The body shells of a home robot hang on two upright profiles. At belly height, each upright needs a bracket that holds the front shell and the rear shell at the right depth.

- Upright: flat outer face with two M5 threads, 20 mm apart fore and aft, at one height. Each thread begins 6.1 mm below the face, in the floor of a 6 mm slot.
- Front shell: a plastic boss ends 84 mm ahead of the front thread and 15 mm outboard of the upright's face. Its screw comes from behind.
- Rear shell: bears on a plane 70 mm behind the rear thread, 12 mm inboard of that face. An M4 screw comes from behind, and nobody can reach a loose nut.
- Load at one shell screw: 50 N fore and aft from a push, 10 N sideways.
- One on the left and one on the right, 2,000 a year; a single part for both sides is welcome.

Both shells are placed from the upright, so one strip that spans them keeps their depths in one piece. It is 2.5 mm DC01, 20 mm high, laser cut and bent twice: the front tab turns outward to the boss, the rear tab inward.

A 50 N push on the front tab, 13.75 mm out from the strip's middle, bends the strip: 688 / 15.3 = 45 MPa at the screw hole, its weakest section. Sideways, 10 N on the 84 mm arm gives 55 MPa there. When the push comes with an outward pull, the two add up to 100 MPa, under the 140 MPa yield that DC01 can be counted on for. In a 2 mm sheet they would reach 157 MPa, 12% over that yield, and the strip could stay bent.

The front hole is 3.4 mm, for a thread-forming screw into the boss. The rear hole is reamed to 5.4 mm for an M4 clinch nut, which stays put when the shell is off.

All holes lie on the strip's middle line. Turned over, the same part fits the other upright.

CAD program (CadQuery, mm):

```python
"""Belly bracket, as it sits on the left upright. x points outboard from the robot's middle, y to the rear, z up from the line of the screws.
The upright's outer face lies at x = 45, its threads at y = 32 and 52."""

import cadquery as cq

SHEET_T = 2.5  # 2 could stay bent at the front screw hole
SPINE_X = 35
SPINE_Y = 42
SPINE_W = 20
STRAP_FRONT_X, STRAP_REAR_X = 60, 33
STRAPS = {"skirt": (250, -104, 152), "belly": (540, -52, 122), "chest": (735, 4, 166)}  # z, front y, rear y of each pair of shell brackets
SPINE_OUT = SPINE_X + SPINE_W / 2
SPINE_CORES = [SPINE_Y - SPINE_W / 2, SPINE_Y + SPINE_W / 2]
SPINE_HOLE = 5.3
STRAP_H = 20

name = "belly"

_, front, rear = STRAPS[name]
t, side = SHEET_T, SPINE_OUT + SHEET_T

# corners of the two folds, with an inside radius of one thickness
inside = [(side, front + t, 0), (SPINE_OUT, rear - t, 0)]
outside = [(SPINE_OUT, front, 0), (side, rear, 0)]
nearest = cq.selectors.NearestToPointSelector

bracket = (
    cq.Workplane("XY")
    .polyline([
        (STRAP_FRONT_X + 7, front),
        (SPINE_OUT, front),
        (SPINE_OUT, rear - t),
        (STRAP_REAR_X - 9, rear - t),
        (STRAP_REAR_X - 9, rear),
        (side, rear),
        (side, front + t),
        (STRAP_FRONT_X + 7, front + t),
    ])
    .close()
    .extrude(STRAP_H / 2, both=True)
    .edges("|Z").edges(nearest(inside[0]) + nearest(inside[1])).fillet(t)
    .edges("|Z").edges(nearest(outside[0]) + nearest(outside[1])).fillet(2 * t)
)

# screw holes into the upright
bracket = (
    bracket.copyWorkplane(cq.Workplane("YZ", origin=(side, 0, 0)))
    .pushPoints([(y, 0) for y in SPINE_CORES])
    .hole(SPINE_HOLE)
)

# screw holes in the front and rear flanges
bracket = (
    bracket.copyWorkplane(cq.Workplane("XZ", origin=(0, front, 0)))
    .pushPoints([(STRAP_FRONT_X, 0)])
    .hole(3.4)
    .pushPoints([(STRAP_REAR_X, 0)])
    .hole(5.4)
)

result = bracket
```
